**Wanted:** a part that catches the oil falling on a spindle's driving gear, keeps it out of the quill below, and leads it to a second gear beside it.

- Datum: a flat seat in the housing, on the spindle's axis. Above it is a bore of 171 mm, 30 mm deep, closed by a cover. Below it is an 85 mm opening, with a moving arm 1 mm under the seat. The arm's slot, 20 mm wide, cuts through the seat and the bore's wall on the side away from the second gear, and no oil may get into it.
- Spindle gear: 165 mm over its tips, from 4 to 26 mm above the seat. A recess in its underside is 40 mm wide and 6 mm deep.
- A splined shaft, 28 mm across, turns and slides through the middle.
- Second gear: axis 140 mm to one side, 125 mm over its tips, at the same height. It runs in a bore of 131 mm, which opens into the 171 mm bore and goes 20 mm below the seat. Oil must leave on this side.
- Oil flow: about 0.3 litres a minute at most. No other load.
- 40 a year.

The tray carries only oil, so the gaps around the gears set its shape. I turn it from 6061-T6 bar and mill the outlet. At 40 a year that needs no press tool.

The floor is 2.5 mm thick and leaves 1.5 mm under the gear. The rim fits the 171 mm bore with 0.05 mm a side. It is 2 mm thick, which leaves about 1 mm to the gear's tips, and 29.8 mm high, just under the cover.

A collar round the shaft, 31 mm inside and 36 mm outside, rises 9 mm. It reaches 5 mm into the gear's recess, so oil would have to climb over it to reach the quill.

On the second gear's side the rim is cut away from 78 mm outward. That gear's tips come to 77.5 mm from the axis, so a closed rim would foul them. The same gap is the spillway.

The tray is glued to the seat with oil-proof sealant, its gap toward the second gear. Loose, it would let oil creep under the floor to the quill, and could turn its rim into that gear's teeth.

The rim also screens the arm's slot, but as drawn not fully: 0.2 mm stays open under the cover and 0.05 mm behind the rim, and oil can pass both. So the same sealant must also go on the rim's outside, up both edges of the slot, and along its top across the slot just before the cover is fitted.

CAD program (build123d, mm):

```python
"""Oil tray. Under the spindle gear it keeps the oil from the quill, and spills toward the layshaft."""

import math
from build123d import *

CUT = Mode.SUBTRACT
PLAY = 0.05
STUB_GEAR_Z = 104
DRIVE_Z = 205
HEAD_Z = (-208, 335)
SPILLWAY_X = 78
TRAY_D = 171
TRAY_T = 2.5
TRAY_COLLAR = (31, 36, 9)
HEAD_GEAR_Z = DRIVE_Z + STUB_GEAR_Z
BED = Location()


def outline(points, plane=Plane.XY):
    """A face through corners (u, v) or (u, v, radius)."""
    corners = []
    for k, point in enumerate(points):
        here, radius = Vector(point[:2]), point[2] if len(point) > 2 else 0
        a, b = ((Vector(points[j % len(points)][:2]) - here).normalized() for j in (k - 1, k + 1))
        half = math.radians(a.get_angle(b)) / 2
        corners.append([here + a * radius / math.tan(half), here + (a + b).normalized() * radius * (1 / math.sin(half) - 1), here + b * radius / math.tan(half)] if radius else [here])
    edges = []
    for k, corner in enumerate(corners):
        if (corner[0] - corners[k - 1][-1]).length > 1e-6:
            edges.append(Edge.make_line(corners[k - 1][-1], corner[0]))
        if len(corner) > 1:
            edges.append(Edge.make_three_point_arc(*corner))
    return plane * Face(Wire(edges))


def both(half):
    return -half, half


def block(xs, ys, zs, edge=0, mode=Mode.ADD, place=BED):
    """A box between limits; edge rounds all its edges."""
    with BuildPart() as feature:
        with Locations((sum(xs) / 2, sum(ys) / 2, sum(zs) / 2)):
            Box(*(abs(b - a) for a, b in (xs, ys, zs)))
        if edge:
            fillet(feature.edges(), edge)
    add(place * feature.part, mode=mode)


def turned(points, place=BED, mode=Mode.ADD):
    """A half section (r, z) revolved about the z of place."""
    with BuildPart() as feature:
        revolve(outline(points, Plane.XZ), Axis.Z)
    add(place * feature.part, mode=mode)


inner, outer, collar = TRAY_COLLAR
rim, top = TRAY_D / 2 - PLAY, HEAD_Z[1] - HEAD_GEAR_Z + 3.8
with BuildPart() as tray:
    turned([(inner / 2, 0), (rim, 0, 0.5), (rim, top), (rim - 2, top), (rim - 2, TRAY_T), (outer / 2, TRAY_T), (outer / 2, collar), (inner / 2, collar)])
    block((SPILLWAY_X, rim + 1), both(rim), (TRAY_T, top), mode=CUT)

result = tray.part
```
